A toy robot's crank swings each leg through this flat part, which also swings the arm on the same side. Take the hip's axis as zero, with distances given backward and upward. A 4 mm steel axle stands at zero. The crank's axis is at 7.8 and 22.7 mm, 24 mm away, and turns an 8 mm eccentric with a throw of 2 mm. The arm's hub has a 2.8 mm pin at 5.0 and 32.2 mm, and turns about an axis 15.8 mm above it. The thigh has two 3.5 mm pegs, one 7.6 mm ahead and level, the other 5.4 mm behind and 7.6 mm up. A fixed 3 mm rod passes 9.5 mm behind the hip. There is 1.8 mm of width between gearbox and thigh. The crank's clutch slips at up to 47 N mm, so the eccentric pushes with up to 23.5 N in mid-swing, and harder toward the ends if the leg is held. It runs in grease. Two go in each toy, 200,000 a year.

With only 1.8 mm of width, this is a plate. I make it 1.6 mm thick and mould it in acetal, since the eccentric and the arm's pin slide in its slots. Both faces are plain, so one part serves left and right.

The eccentric needs a slot that points at the hip: 8.15 mm wide, with 0.17 mm to spare at each end of its travel. The plate swings asin(2/24) = 4.8 degrees each way. At the top, a 2.95 mm slot, open upward, takes the arm's pin and lets it slide as lever and hub swing.

In mid-swing the eccentric stands up to 24 + 2 = 26 mm from the hip, so the push makes 23.5 x 26 = 611 N mm about it. The pegs stand 15.1 mm apart, and the one that bears more takes about 45 N. Between the lead-ins of its hole that is 45/(3.5 x 1) = 13 N/mm2. If the leg is held with the crank 60 degrees from mid-swing, on the side toward the hip, where the slot leans 4.3 degrees, the eccentric's leverage falls to 2 x cos(60 + 4.3) = 0.87 mm. The push is then 47/0.87 = 54 N, and the same peg takes about 94 N, or 27 N/mm2. Acetal yields at about 65 N/mm2, so the hole bears that. Still nearer the ends only the give of the parts limits the push, which a trial with the leg held must show. The pegs also locate the plate, so the hole for the axle is 4.2 mm and only clears it.

Beside the eccentric's slot 2.2 mm of wall remains. Low down, the rear edge is cut back to 4.8 mm behind the hip, which keeps it off the rod as it swings.

The model, in build123d:

```python
"""Drive lever. x runs backward and y upward; the hip's axis, the brief's zero, is at (-1, 85)."""

import math
from build123d import *

LEAD_IN = 0.3
Z = Vector(0, 0, 1)
CUT = Mode.SUBTRACT
SPLIT = 4  # x of the arm's pin
HIP = (-1, 85)
DRUM_IN = [([17, 14.8, 14.8, 14.8, 14.8, 14.8, 17], 0.4, 1.5), (12.6, [1.8, 1.8, 1.8, 1.8, 1.8, 1.8, 7], 1.2)]
HIP_AXLE_D = 4
LEVER_PEGS, LEVER_PEG = [(-8.6, 85), (4.4, 92.6)], 3.6
CRANK_REACH, CRANK_LEAN, THROW = 24, 19, 2  # from the hip
CAM_D = 8
LEVER = [(-12, 82), (-12, 88.6), (-2.6, 99), (-1.6, 110), (0.2, 120.2), (8.6, 119.2), (13.9, 112), (13.6, 105), (7.4, 90.6), (3.8, 88), (3.8, 80.4), (-6, 80.2)]
LEVER_X = (11, DRUM_IN[-1][0])
HUB_PIN = (SPLIT, 117.2)
HUB_PIN_D = 2.8


def turned(profile, at=(0, 0, 0), way=Z):
    """A profile (r, height) turned about an axis."""
    return Solid.revolve(Face(Wire.make_polygon([(r, 0, h) for r, h in profile])), 360, Axis.Z).moved(Plane(Vector(at), z_dir=way).location)


def bore(at, way, d, length, mouth=LEAD_IN, far=None):
    """A hole with a lead-in at its mouth; "far" is the chamfer at the other end of one that goes through."""
    r = d / 2
    end = [(r, length), (0, length)] if far is None else [(r, length - far), (r + far + 0.2, length + 0.2), (0, length + 0.2)]
    return turned([(0, -0.2), (r + mouth + 0.2, -0.2), (r, mouth), *end], at, way)


def toward(at, reach, degrees):
    return at[0] + reach * math.cos(math.radians(degrees)), at[1] + reach * math.sin(math.radians(degrees))


def bearing(a, b):
    return math.degrees(math.atan2(b[1] - a[1], b[0] - a[0]))


crank_turn = 90 - CRANK_LEAN
crank_at = toward(HIP, CRANK_REACH, crank_turn)

fork = bearing(HIP, HUB_PIN)
with BuildPart() as part:
    with BuildSketch() as outline:
        Polygon(*LEVER, align=None)
        fillet(outline.vertices(), 1.5)
        with Locations(crank_at):
            SlotCenterToCenter(2 * THROW + 0.2, CAM_D + 0.15, rotation=crank_turn, mode=CUT)
        with Locations(toward(HUB_PIN, 3, fork)):
            SlotCenterToCenter(6.4, HUB_PIN_D + 0.15, rotation=fork, mode=CUT)
    thick = LEVER_X[1] - LEVER_X[0]
    extrude(amount=thick)
    add([bore((*at, 0), Z, d, thick, far=LEAD_IN) for at, d in ((HIP, HIP_AXLE_D + 0.2), *[(at, LEVER_PEG) for at in LEVER_PEGS])], mode=CUT)

result = part.part
```
